Three legs of a walking toy take their motion from one plate. It circles with a 3.5 mm throw while a swivel turns inside it, and must not turn itself.

Datum: the swivel's axis, and the top face of the washer under the swivel.

- Swivel: 23.2 mm across, with 3.8 mm between the washer and the shoulder above. The washer is 26.3 mm across.
- Legs: three 5 mm balls, centres at radius 16 and 20 mm below the datum, at 0, 120 and 240 degrees. Each comes on a 2.2 mm tapping thread, 4.8 mm long, with its centre 4 mm beyond its seat.
- Guide ring: 2.4 mm thick, top face at the datum. Its two radial slots, 4.8 mm wide, are centred at radius 26.5, at 90 and 270 degrees.
- Each ball pulls down with 17.5 N and sideways with about 5 N.
- 100,000 a year, running dry.

The swivel and the guide ring slide on this plate without grease, so it is moulded in acetal. A 3.6 mm disc with a 23.4 mm bore turns on the swivel with 0.2 mm of end play. Its 39 mm diameter leaves material round the three leg posts.

The posts hang 16.1 mm down and bring the ball screws to their height. They are 5.2 mm across at the root, which clears the washer by 0.25 mm. There the side pull gives 5 N × 20 mm on a 13.7 mm³ section, about 7 MPa. Each is cored from end to end, so its wall stays thin and the screw finds its pilot.

A 7 mm wide bar carries two 4.6 mm stubs out to the guide ring's slots. They are 2.65 mm long, so a flanged screw can clamp on the stub and leave the ring free to slide.

The part in FreeCAD (millimetres):

```python
"""Upper plate. The swivel's axis is z, and the datum face lies at z = 132."""

import math
import FreeCAD as App
import Part
from FreeCAD import Vector

DRAFT = 1.0
PILOT = 1.7
HIP_R, HIP_Z = 42, 112
ROD_LEVER = 26  # from the hip to the ball
GUIDE_ANGLE = 150
STUB_R, STUB_D, STUB_SKEW = 26.5, 4.6, 60  # two stubs slide in the guide ring, at GUIDE_ANGLE - STUB_SKEW and opposite
GUIDE_THICK = 2.4
BALL_R, BALL_POST, BALL_POST_Z = HIP_R - ROD_LEVER, 5.2, HIP_Z + 4
UPPER_Z = 132.1
UPPER_THICK = 3.6
SWIVEL_D = 23.2


def polar(radius, angle):
    return (radius * math.cos(math.radians(angle)), radius * math.sin(math.radians(angle)))


def lean(height, draft=DRAFT):
    return abs(height) * math.tan(math.radians(draft))


def peg(at, d, z0, z1, draft=DRAFT):
    """A round boss or core pin, d across at z0, with draft towards z1."""
    return Part.makeCone(d / 2, d / 2 - lean(z1 - z0, draft), abs(z1 - z0), Vector(*at, z0), Vector(0, 0, z1 - z0))


def pilot(at, d, z0, z1):
    """The cored hole that a tapping screw enters at z1."""
    return peg(at, d + 0.1, z1, z0, 0.55)


def bar(reach, angle, width, z0, z1):
    """A round-ended bar through the axis, widest at z0, with its end centres at reach."""
    r0, r1 = width / 2, width / 2 - lean(z1 - z0)
    tip = Part.makeCone(r0, r1, z1 - z0, Vector(0, reach, z0), Vector(0, 0, 1), 180)
    section = Part.makePolygon([
        Vector(-r0, -reach, z0),
        Vector(r0, -reach, z0),
        Vector(r1, -reach, z1),
        Vector(-r1, -reach, z1),
        Vector(-r0, -reach, z0),
    ])
    middle = Part.Face(section).extrude(Vector(0, 2 * reach, 0))
    solid = middle.multiFuse([tip, tip.rotated(Vector(0, 0, 0), Vector(0, 0, 1), 180)]).removeSplitter()
    return solid.rotated(Vector(0, 0, 0), Vector(0, 0, 1), angle - 90)


STUB_ANGLE = GUIDE_ANGLE - STUB_SKEW
STUBS = [polar(way * STUB_R, STUB_ANGLE) for way in (1, -1)]
RING_Z = UPPER_Z - GUIDE_THICK - 0.1

top, posts, end = UPPER_Z + UPPER_THICK, [polar(BALL_R, 120 * k) for k in range(3)], RING_Z - 0.15

plate = peg((0, 0), 39, UPPER_Z, top).fuse(bar(STUB_R, STUB_ANGLE, STUB_D + 2.4, UPPER_Z, top)).removeSplitter()
bosses = [peg(at, BALL_POST, UPPER_Z, BALL_POST_Z, draft=0.55) for at in posts]
bosses += [Part.makeCylinder(STUB_D / 2, UPPER_Z - end, Vector(*at, end)) for at in STUBS]
plate = plate.multiFuse(bosses).removeSplitter()

# The swivel's hole, with a lead-in at the top
swivel_r, lead = (SWIVEL_D + 0.2) / 2, 0.3
swivel = Part.makeCylinder(swivel_r, UPPER_THICK - lead, Vector(0, 0, UPPER_Z))
swivel = swivel.fuse(Part.makeCone(swivel_r, swivel_r + lead, lead, Vector(0, 0, top - lead)))
plate = plate.cut(swivel)

pilots = [pilot(at, PILOT, top, BALL_POST_Z) for at in posts] + [pilot(at, PILOT, top, end) for at in STUBS]
plate = plate.cut(pilots)

result = plate.removeSplitter()
Part.show(result)
```
